A welded hydraulic tank needs its floor. Datum: the middle of the tank, x across and y along.

- The tank's four walls are 4.76 mm thick. Their inner faces are 670.5 mm apart in x and 1,590.5 mm in y.
- Oil stands up to 400 mm deep, without pressure.
- The drain is at x = −260, y = −500: a 60 mm square block with an M18 thread is welded beneath the floor there.
- No oil may seep out, and the tank travels with its machine.

Four are needed each year.

Oil 400 mm deep presses with only 3.4 kPa. Taken as a strip across the 670 mm width and merely resting at its ends, a 4.76 mm plate sees about 51 MPa; the welds around it lower that further. So the floor can have the same thickness as the walls, which suits welding, and needs no ribs.

It is laser-cut from S235 to 670.5 by 1,590.5 mm and lies between the walls. They locate it on all four sides, and the seam can be welded all round.

The only opening is a 22 mm hole over the drain. It is larger than the M18 thread, so the plug seals in the thick block and the thin plate carries no thread. The 60 mm block covers the hole with 19 mm to spare on each side.

The part in build123d (millimetres):

```python
"""Tank bottom."""

from build123d import *

T5 = 4.76
TANK = (680, 1600)
TANK_X = -760
TANK_Y = 1800
DRAIN_AT = (-1020, 1300)


def holes(d, points):
    with Locations(*points):
        Hole(d / 2)


length = TANK[0] - 2 * T5
width = TANK[1] - 2 * T5
thickness = T5
bores = [(22, [(DRAIN_AT[0] - TANK_X, DRAIN_AT[1] - TANK_Y)])]

with BuildPart() as part:
    Box(length, width, thickness)
    for d, points in bores:
        holes(d, points)

result = part.part
```
